A quadcopter carries its satellite receiver and compass on a thin mast beside the body. This part holds the mast to the body's upright side wall. Heights count from the plane that the mast's shoulder rests on.

- Mast: a stud of 5.96 mm reaches 13.5 mm down from an 8 mm shoulder. Its axis is upright, 13 mm from the wall.
- The stud has a flat, 5 mm long, centred 9 mm down and 2.2 mm from the axis. It faces away from the wall and must set the compass's heading.
- Wall: two M3 threads, 12 mm to each side of the mast and 8 mm down.
- A canopy rim overhangs the wall by 6.4 mm, 3 mm above the datum.
- Load: a 40 g receiver 139 mm up, with flight vibration.
- The mast must come out for service.
- Outdoor use; 200 a year.

The foot has to hold a stud upright and stop it turning, in little height. I mill it from a 6061 block: a 3 mm flange, 34 mm wide, with a 13 mm boss that stands out to the mast's axis.

The boss is 14 mm high, so the whole 13.5 mm stud sits in its reamed 6 mm bore. An M3 set screw comes in from the outside, 9 mm down, and presses on the flat. It is 4 mm long and holds in 3.2 mm of the boss's thread, which is six turns.

Two 3.4 mm holes take the wall screws. The boss runs into the flange with 2.6 mm fillets, which end 9.1 mm from the middle. A button head of 5.7 mm on a screw at 12 mm begins at 9.15 mm, so it still sits flat. The top stays level with the datum, under the canopy's rim.

The model, in FreeCAD:

```python
"""Mast foot. x from the body's wall; z from the foot's top."""

import math

import FreeCAD as App
import Part
from FreeCAD import Vector

CLEAR = {2.5: 2.9, 3: 3.4, 4: 4.5}
BODY_W = 176
WALL_X = BODY_W / 2
MAST_X = -101
MAST_Z = 552
MAST_SCREW_Y = 12
MAST_FOOT_H, MAST_FOOT_T, MAST_BOSS_D = 14, 3, 13
MAST_STUD_D = 6
MAST_FLAT_Z = -9

MAST_HOLES = [(side * MAST_SCREW_Y, MAST_Z - MAST_FOOT_H / 2 - 1) for side in (-1, 1)]

out, half = MAST_X + WALL_X, MAST_SCREW_Y + 5
boss_r = MAST_BOSS_D / 2
fillet_r = 2.6
mid = fillet_r * (1 - math.sqrt(0.5))


def side_edges(side):
    """The plan's outline on one side of the boss, from the wall to the boss's round end."""
    wall = Vector(0, side * half, 0)
    corner = Vector(-MAST_FOOT_T, side * half, 0)
    start = Vector(-MAST_FOOT_T, side * (boss_r + fillet_r), 0)
    middle = Vector(-MAST_FOOT_T - mid, side * (boss_r + mid), 0)
    end = Vector(-MAST_FOOT_T - fillet_r, side * boss_r, 0)
    boss = Vector(out, side * boss_r, 0)
    return [
        Part.makeLine(wall, corner),
        Part.makeLine(corner, start),
        Part.Arc(start, middle, end).toShape(),
        Part.makeLine(end, boss),
    ]


round_end = Part.Arc(
    Vector(out, -boss_r, 0), Vector(out - boss_r, 0, 0), Vector(out, boss_r, 0)
).toShape()
back = Part.makeLine(Vector(0, half, 0), Vector(0, -half, 0))
plan = Part.Wire(side_edges(-1) + [round_end] + side_edges(1)[::-1] + [back])
foot = Part.Face(plan).extrude(Vector(0, 0, -MAST_FOOT_H))

foot = foot.cut(Part.makeCylinder(MAST_STUD_D / 2, MAST_FOOT_H + 2, Vector(out, 0, -MAST_FOOT_H - 1)))
foot = foot.cut(Part.makeCylinder(1.5, MAST_BOSS_D, Vector(out, 0, MAST_FLAT_Z), Vector(-1, 0, 0)))
for y, z in MAST_HOLES:
    foot = foot.cut(
        Part.makeCylinder(CLEAR[3] / 2, MAST_FOOT_T + 2, Vector(1, y, z - MAST_Z), Vector(-1, 0, 0))
    )

result = foot
Part.show(result)
```
